Two hydraulic hoses run side by side along the underframe to a far cylinder and need something to be clamped to. Design that support; a cart has one on each side, so 80 a year.

Measured from its near end, it lies on the lower edges of openings in three cross members, at 290 to 300, 1,500 to 1,510 and 2,410 to 2,420. In those openings it has 51 mm of width beside a cable tray. With the hoses on it, it may stand 50 high.

The clamps are twin blocks, 36 across the rail and 30 along it, each held by one central M6 screw that reaches 5 mm below the clamp. The hoses are 12 in diameter and weigh 0.3 kg/m each when full. They want a clamp at least every 500 mm. The underside is open to the floor, and hands reach it during service.

Flat bar does this without any bending: 40 x 6 in S235, sawn to 2,430, which ends 10 past the last cross member. The 40 width carries the 36 clamp and leaves 11 of the 51 free for fitting.

The thickness comes from the screws. They reach 5 mm down, so a 6 mm bar takes them in its own threads, with no nuts to hold from below.

Six M6 threads at a pitch of 440, the first 120 from the end, keep within the 500 asked for. Over the longest gap, 1,200, bar and hoses weigh about 25 N/m. As a simple beam the bar would sag 4.5 mm; welded at its supports, it sags less.

The threads are drilled in a jig, and their lower rims are countersunk by 0.5, since they lie open underneath. The saw leaves sharp edges at the ends, where hands can reach them: these edges are broken by 0.5 all round before the bar is painted. Paint follows welding.

The part in CadQuery (millimetres):

```python
"""Hose rail. It lies along x with its middle at x = 0, its near end at x = -1215 and its underside on z = 0.

BED_FROM, HOSE_RAIL_FROM, HOSE_RAIL_TO and HOSE_CLAMP_Y count from the cart's middle, which is 900 from the near end.
"""

import cadquery as cq

BED_FROM = 1520
HOSE_RAIL_W = 40
HOSE_RAIL_T = 6
HOSE_RAIL_FROM = -900
HOSE_RAIL_TO = BED_FROM + 10
HOSE_CLAMP_Y = [-780 + 440 * n for n in range(6)]
EDGE_BREAK = 0.5  # countersink of the threads' lower rims, and chamfer round the sawn ends

HOSE_RAIL_L, HOSE_RAIL_Y = HOSE_RAIL_TO - HOSE_RAIL_FROM, (HOSE_RAIL_FROM + HOSE_RAIL_TO) / 2
HOSE_RAIL_TAPS = [(y - HOSE_RAIL_Y, 0) for y in HOSE_CLAMP_Y]
length = HOSE_RAIL_L
width = HOSE_RAIL_W
t = HOSE_RAIL_T
thread = 6
taps = HOSE_RAIL_TAPS

result = (
    cq.Workplane("XY")
    .box(length, width, t, centered=(True, True, False))
    .faces(">Z")
    .workplane(origin=(0, 0, 0))
    .pushPoints(taps)
    .hole(thread)
    .faces("<Z")
    .edges("%CIRCLE")
    .chamfer(EDGE_BREAK)  # the threads lie open under the cart
    .faces("<X or >X")
    .edges()
    .chamfer(EDGE_BREAK)  # hands reach the sawn ends
)
```
